- Vertical pivot of a swivelling wheel unit on a small robot. Datum: top of the wheel unit, z up.
- Below: a bore of 8 mm, 10.6 deep, with an M3 set screw at z = -5.3.
- Lower ball bearing 6 x 12 x 4, from z = 4.6 to 8.6. It carries the robot's weight. Its inner ring is 7.7 mm across, and its fixed flange faces down.
- Upper ball bearing 5 x 10 x 4, from z = 32.6 to 36.6, fitted from above.
- Between them a toothed pulley with a 6 mm bore is clamped at any angle. On one of the three, a disc with a 5.9 mm bore is pressed on above it.
- Load: 14 N sideways, 105 mm below the lower bearing's underside; 14 N upward at worst; torque 0.2 N m.
- No play is allowed in the bearings. Three a year.

Everything above the wheel unit goes on from the top, so the diameters step down upward: 12, 7.4, 6, then 5 mm. It is a turning job, in 7075-T6 for its strength at 6 mm.

At the lower bearing's middle the 14 N has a lever of 107 mm. That is 1,500 N mm on a section of 21.2 mm³, or 71 MPa, far below yield.

The bearing seats are up to 0.009 mm over the bore, a light press that removes play. The shank between them is 5.99 mm, so the lower bearing slides freely until its own seat, and the pulley slides on too.

The 7.4 mm shoulder touches only the inner ring. The 12 mm collar rests on the wheel unit and ends 1 mm below the bearing's fixed flange. The foot is 7.98 mm by 10 mm. A milled flat, 5 mm long and 0.7 mm deep, takes the set screw, so the torque does not rely on friction alone.

CAD program (CadQuery, mm):

```python
"""Steering shaft."""

import cadquery as cq

BREAK = 0.3  # lead-in on seats and shaft ends
DECK_T = 3
POST_H, BLOCK_SIDE = 51, 25.4
LOW_Z = 52
MID_Z = LOW_Z + DECK_T + POST_H
TOP_Z = MID_Z + DECK_T + BLOCK_SIDE
POD_TOP = 100.6
ARM_Z = 90
POD_SET_Z = (ARM_Z + POD_TOP) / 2
LOWER_BORE, LOWER_RING_D = 6, 7.7
UPPER_BORE = 5
BEARING_W = 4
BEARING_FLANGE_T = 0.8
SEAT_GRIP = 0.008
LOWER_BEARING_Z, UPPER_BEARING_Z = MID_Z - BEARING_FLANGE_T, TOP_Z - BEARING_FLANGE_T - 0.4
SHOULDER_D, SHANK_D, TIP_D, SHAFT_TOP = LOWER_RING_D - 0.3, LOWER_BORE - 0.01, UPPER_BORE - 0.1, 141.4  # each bearing slides freely up to its own seat
FOOT_BORE, FOOT_L, FOOT_FLAT, FLAT_W, COLLAR_D, COLLAR_T = 8, 10, 3.3, 5, 12, 3.6
FOOT_D = FOOT_BORE - 0.02


def turned(outline):
    """A body of revolution about z from its (radius, z) outline."""
    return cq.Workplane("XZ").polyline(outline).close().revolve(360, (0, 0, 0), (0, 1, 0))


def shaft_outline():
    """Radius and height above the pod's top, from the foot to the tip."""
    foot, collar, shoulder, lower_seat, shank, upper_seat, tip = (d / 2 for d in (FOOT_D, COLLAR_D, SHOULDER_D, LOWER_BORE + SEAT_GRIP, SHANK_D, UPPER_BORE + SEAT_GRIP, TIP_D))
    lower, upper, top = (z - POD_TOP for z in (LOWER_BEARING_Z, UPPER_BEARING_Z, SHAFT_TOP))
    return [(foot - BREAK, -FOOT_L), (foot, BREAK - FOOT_L), (foot, 0), (collar, 0), (collar, COLLAR_T), (shoulder, COLLAR_T), (shoulder, lower),
            (lower_seat, lower), (lower_seat, lower + BEARING_W), (shank, lower + BEARING_W + BREAK), (shank, upper), (upper_seat, upper),
            (upper_seat, upper + BEARING_W), (tip, upper + BEARING_W + BREAK), (tip, top - BREAK), (tip - BREAK, top)]


outline = shaft_outline()
shaft = turned([(0, outline[0][1]), *outline, (0, outline[-1][1])])
flat = (
    cq.Workplane("XY")
    .box(FOOT_D, FOOT_D, FLAT_W, centered=(True, False, True))
    .translate((0, FOOT_FLAT, POD_SET_Z - POD_TOP))
)

result = shaft.cut(flat)
```
